A robot vacuum cleaner's wheel gearbox needs its outer cover, which also carries the axle. Millimetres from the axle, x forward and y up; heights from the case's rim, outward positive.

1. Case: radius 21.2 at the axle and 13.5 at the motor shaft, 57.3 away on a line rising 6°. Its wall is 1.5 thick.
2. Pilots for 2.2 mm screws at (−17, 15.5), (34, −15.5), (71.5, 10). A 4 mm pin passes through at (56, −14).
3. Two 2 mm gear pins on the line, at 22.8 and 42.3, end at +1 and need support.
4. The 8 mm axle runs in a sintered bush 8 x 12 x 8. The wheel carries 7 N at +12, which puts about 10.5 N on the bush.
5. The gear at 22.8 has a 16 mm tip radius and reaches −1.2. The motor's pinion ends at −5.8 and mustn't creep off; its 2 mm shaft runs on to −3.5.
6. The tyre and its rim, 27.3 to 33 from the axle, turn at +3, the wheel's hub at +9.5.
7. Household dust stays out. 60,000 a year.

The plate is 2 mm thick, which leaves 1 mm to the tyre. It is moulded in ABS, because the bush seat, pin sockets and dust lip then come in one shot.

The bush lies in a boss that reaches +9.2, just short of the hub. Its seat is 0.3 mm wide of the bush, with six ribs that are 0.2 mm tight. They crush as the bush goes in, so the fit doesn't depend on an exact moulded bore. The bush rests on a 1.2 mm shoulder at the outer end.

A lip 1 mm high fits inside the case's wall with 0.15 mm of play and makes a bent path for dust. The second gear's teeth reach under this lip, so there it is only 0.4 mm high. The gear then meets the smooth boss round its pin first, never the lip.

A post over the motor shaft ends 0.4 mm from the pinion and keeps it on.

CAD program (build123d, mm):

```python
"""Right gear cover. The case's rim, height 0 in the brief, is at z = CASE_DEPTH."""

import math
from build123d import *

WALL = 2
DRAFT = 1
RIB_DRAFT = 0.6
LEAD_IN = 0.3
SMALL_CLEAR = 2.5
SMALL_BOSS = 4.8
PIN_D = 2
AXLE_X = -8
WHEEL_R = 33
CASE_DEPTH = 14
CASE_WALL = 1.5
CASE_BIG = 21.2
CASE_SMALL = 13.5
TRAIN_ANGLE = 6
STAGES = [(0.5, 12, 48), (0.6, 13, 52), (0.8, 12, 45)]  # module, pinion, wheel: 60 to 1
PINION_L = 4.5
PINION_SEAT = 3.7
LIP_OVER_GEAR, LIP_RELIEF_L = 0.4, 22
CASE_EARS = [(-17, 15.5), (34, -15.5), (71.5, 10)]
PIVOT_X = 48
PIVOT_Z = 19
PIVOT_D = 4
AXLE_D = 8


def polar(r, angle, x=0, y=0):
    return x + r * math.cos(math.radians(angle)), y + r * math.sin(math.radians(angle))


def outline(*points):
    """A face through the points. A third number is the radius of the arc that leads to its point."""
    with BuildSketch() as sketch:
        with BuildLine():
            for a, b in zip(points, points[1:] + points[:1]):
                RadiusArc(a[:2], b[:2], b[2]) if len(b) > 2 else Line(a[:2], b[:2])
        make_face()
    return sketch.face()


def rounded(face, radius):
    return face.fillet_2d(radius, face.vertices()) if radius else face


def rect(x0, x1, y0, y1, radius=0):
    return rounded(outline((x0, y0), (x1, y0), (x1, y1), (x0, y1)), radius)


def drafted(face, root, tip, draft=DRAFT):
    """The face at height root, drawn to height tip and narrowing on the way."""
    way = Vector(0, 0, tip - root)
    face = Pos(0, 0, root) * (face if face.normal_at().dot(way) > 0 else -face)
    return Solid.extrude_taper(face, way, draft) if draft else Solid.extrude(face, way)


def block(x0, x1, y0, y1, root, tip, radius=0, draft=DRAFT):
    return drafted(rect(x0, x1, y0, y1, radius), root, tip, draft)


def rib(a, b, root, tip, thick=1.4):
    """A drafted rib from a to b, this thick at its tip."""
    half = thick / 2 + abs(tip - root) * math.tan(math.radians(RIB_DRAFT))
    run = Vector(b) - Vector(a)
    return Location((*a, 0), math.degrees(math.atan2(run.Y, run.X))) * block(0, run.length, -half, half, root, tip, draft=RIB_DRAFT)


def post(at, root, tip, d, draft=RIB_DRAFT):
    """A round boss or core, d across at its tip."""
    plane, high = Plane((*at, root), x_dir=(1, 0, 0), z_dir=(0, 0, tip - root)), abs(tip - root)
    return Solid.make_cone(d / 2 + high * math.tan(math.radians(draft)), d / 2, high, plane) if draft else Solid.make_cylinder(d / 2, high, plane)


def hole(at, z0, z1, d):
    return post(at, z0, z1, d, 0)


def pilot(at, mouth, end, d, draft=RIB_DRAFT):
    """A cored hole with a lead-in, d across at its mouth."""
    r, deep = d / 2, end - mouth
    return spun((0, mouth), (r + LEAD_IN, mouth), (r, mouth + math.copysign(LEAD_IN, deep)), (r - abs(deep) * math.tan(math.radians(draft)), end), (0, end), at=at)


def bore(at, mouth, end, d):
    """A straight hole with a lead-in, for a pin or a bush."""
    return pilot(at, mouth, end, d, 0)


def spun(*points, at=(0, 0)):
    """The outline (radius, z) turned about an upright axis."""
    return Location((*at, 0), 180) * Solid.revolve(Plane.XZ * outline(*points), 360, Axis.Z)


def cut(*solids):
    add(list(solids), mode=Mode.SUBTRACT)


def crush_seat(at, mouth, end, d):
    """The seat of a sintered bush of d: six ribs, 0.2 tight, that begin 1 from the mouth."""
    start = mouth + math.copysign(1, end - mouth)
    return post(at, mouth, end, d + 0.3) - [Location((*at, 0), 60 * k) * block(d / 2 - 0.1, d / 2 + 1, -0.6, 0.6, start, end, draft=0) for k in range(6)]


def centres(stage):
    return stage[0] * (stage[1] + stage[2]) / 2


SECOND_AT, FIRST_AT, MOTOR_AT = [polar(sum(map(centres, STAGES[k:])), TRAIN_ANGLE) for k in (2, 1, 0)]  # in the gear case, from the axle
PIVOT_AT = (PIVOT_X - AXLE_X, PIVOT_Z - WHEEL_R)


def case_plan(grow=0):
    big, small, far = CASE_BIG + grow, CASE_SMALL + grow, math.hypot(*MOTOR_AT)
    touch = math.degrees(math.acos((big - small) / far))
    plan = outline((*polar(big, -touch), -big), polar(small, -touch, far), (far + small, 0, -small), (*polar(small, touch, far), -small), polar(big, touch), (-big, 0, -big))
    return Rot(0, 0, TRAIN_ANGLE) * plan


top, bush_end = CASE_DEPTH + WALL, CASE_DEPTH + 8
with BuildPart() as cover:
    add([drafted(case_plan(), CASE_DEPTH, top, 0), *[hole(at, CASE_DEPTH, top, SMALL_BOSS + 0.6) for at in CASE_EARS], hole(PIVOT_AT, CASE_DEPTH, top, 8.5)])
    add(rib(PIVOT_AT, MOTOR_AT, CASE_DEPTH, top, 3.3))
    add(drafted(case_plan(-CASE_WALL - 0.15), CASE_DEPTH, CASE_DEPTH - 1, 0) - drafted(case_plan(-CASE_WALL - 1.35), CASE_DEPTH, CASE_DEPTH - 1, 0))  # dust lip
    # the lip is lower where the second gear's teeth pass it
    cut(Location((*SECOND_AT, 0), TRAIN_ANGLE) * block(-LIP_RELIEF_L / 2, LIP_RELIEF_L / 2, -CASE_BIG, CASE_BIG, CASE_DEPTH - 1, CASE_DEPTH - LIP_OVER_GEAR, draft=0))
    add([post((0, 0), top, bush_end + 1.2, 15.6), *[post(at, CASE_DEPTH, CASE_DEPTH - 0.8, 4.6) for at in (FIRST_AT, SECOND_AT)]])
    add(post(MOTOR_AT, CASE_DEPTH, PINION_SEAT + PINION_L + 0.4, 5))  # keeps the pinion on its shaft
    cut(
        crush_seat((0, 0), CASE_DEPTH, bush_end, 12),  # sintered bush 8 x 12 x 8
        pilot(MOTOR_AT, PINION_SEAT + PINION_L + 0.4, CASE_DEPTH, 2.8),
        hole((0, 0), bush_end, bush_end + 2, AXLE_D + 1.5),
        *[bore(at, CASE_DEPTH - 0.8, top - 0.95, PIN_D + 0.05) for at in (FIRST_AT, SECOND_AT)],
        *[hole(at, CASE_DEPTH, top, SMALL_CLEAR) for at in CASE_EARS],
        hole(PIVOT_AT, CASE_DEPTH, top, PIVOT_D + 0.05),
    )

result = cover.part
```
